Inside the monochromator of a benchtop spectrophotometer, a diffraction grating turns through 11 degrees to select the wavelength. We need the piece that hangs it from its shaft, 1,000 a year.

The grating is glass, 25 x 25 x 6 mm, 9 g, and is bonded in. Its ruled face must lie on the shaft's axis and stay unobstructed. Take the centre of that face as datum.

- The shaft comes from above. It ends in a tenon 5.97 mm across and 6 mm long, whose shoulder is 19.5 mm above the datum. A flat on the tenon, 2.25 mm from the axis, faces at right angles to the grating's view.
- The shaft's bush ends at the same height and stops the carrier from rising.
- The housing's floor is 18 mm below the datum. The plate that holds the bush spans the space above, its underside 20 mm above the datum. Nothing else stands within 26 mm of the axis.

The grating's weight is the only steady load, but the angle must survive knocks to the bench: 0.037 degrees is one nanometre.

If the ruled face lies on the axis, turning the grating does not move it sideways. The glass therefore sits wholly behind the axis, and the carrier wraps round it as a C: back wall, ledge below, head above.

I mill it from 6061 aluminium bar, 25 mm wide like the grating. The back wall is 5 mm thick and gives the whole rear of the glass a bonding face. The ledge sets the height. It stops 1 mm short of the ruled face, so it cannot shade the rulings. The gap above the glass is 0.5 mm, which lets it slide in from the front.

The head is 6.5 mm high and reaches 5 mm in front of the axis, leaving 2 mm of metal round the 6 mm tenon hole. Its top is flush with the shaft's shoulder and runs under the bush. An M3 set screw from the side bears on the tenon's flat and fixes the angle.

The ledge's underside is 15 mm below the datum, 3 mm clear of the floor.

The model, in build123d:

```python
"""Grating carrier. The ruled face lies on the axis and looks along x."""

from build123d import *

UP = (Align.CENTER, Align.CENTER, Align.MIN)
CUT = Mode.SUBTRACT
BEHIND = (0, 1, 0)
BEAM = 60
OPTIC = 25
OPTIC_T = 6
TENON_D = 6
BUSH_Z = 79.5
CARRIER_FRONT, CARRIER_BACK, CARRIER_TOP, CARRIER_FOOT, CARRIER_SCREW = 5, 11, BUSH_Z - BEAM, -15, 16.25

with BuildPart() as carrier:
    with BuildSketch(Plane.XZ):
        Polygon((-CARRIER_BACK, CARRIER_FOOT), (-1, CARRIER_FOOT), (-1, -OPTIC / 2), (-OPTIC_T, -OPTIC / 2), (-OPTIC_T, OPTIC / 2 + 0.5),
                (CARRIER_FRONT, OPTIC / 2 + 0.5), (CARRIER_FRONT, CARRIER_TOP), (-CARRIER_BACK, CARRIER_TOP), align=None)
    extrude(amount=OPTIC / 2, both=True)
    with Locations((0, 0, CARRIER_TOP)):
        Hole(TENON_D / 2, 8)
    with Locations(Plane((0, 0, CARRIER_SCREW), z_dir=BEHIND)):
        Cylinder(1.5, OPTIC, align=UP, mode=CUT)

result = carrier.part
```
